Between the limbs of a transformer core, the stacked yoke sheets need a steady push from the steel clamp beside them, about 3.4 kN at each place, which must last as the stack settles. With the clamp tightened, its flat face stands 14 mm from the yoke's; both faces are flat from 32 mm below the yoke's middle to 47 mm above it, and sensor cables may climb through the gap 111 mm to either side of the part's centre. The annual quantity is 4,000, and the transformer stands in rooms of up to 40 °C but may be stored and started at −25 °C. At full load in a hot room the yoke itself can reach about 100 °C.

A rigid spacer would lose its push as soon as the stack shrank a little. A soft one keeps most of it, so I use an EPDM strip of about 40 Shore A, which stays elastic at −25 °C. It must be a peroxide-cured grade: a sulphur-cured one would take a large set at the yoke's 100 °C, and lose much of its push.

It is 16 mm thick when free and is squeezed 2 mm in the 14 mm gap, an eighth of its thickness. If the stack settles by 0.5 mm, three quarters of the squeeze is left. Even a peroxide-cured strip takes some set over years of heat, and that comes off too: a set of 25% is another 0.5 mm, which leaves 1 mm, half the squeeze. So the supplier's figure for long-term set at 100 °C is still needed before the grade is settled.

The face is 150 × 40 mm, which gives 3,400 / (150 × 40) = 0.57 MPa. Centred on the yoke, the 40 mm height stays 12 mm inside the lower end of the flat band, so the rubber never hangs over the clamp's rounded corner. The 150 mm length leaves 36 mm at each end before the line of a cable.

No hole or lip is needed, because the strip is glued to the yoke and then clamped. It is simply cut to length from extruded stock.

The model, in build123d:

```python
"""Yoke packer. A rubber strip, drawn at its free thickness: it presses the yoke between the limbs, and follows the stack as it settles."""

from build123d import *

TIE_T = 8
TIE_INSULATION_T, TIE_WRAP_T = 5, 0.5
TIE_STACK = TIE_INSULATION_T + TIE_T + 2 * TIE_WRAP_T
PACKER_L, PACKER_W, PACKER_SQUEEZE = 150, 40, 2
ON_BASE = (Align.CENTER, Align.CENTER, Align.MIN)
length = PACKER_L
width = PACKER_W
thickness = TIE_STACK + PACKER_SQUEEZE

with BuildPart() as slab:
    Box(length, width, thickness, align=ON_BASE)

result = slab.part
```
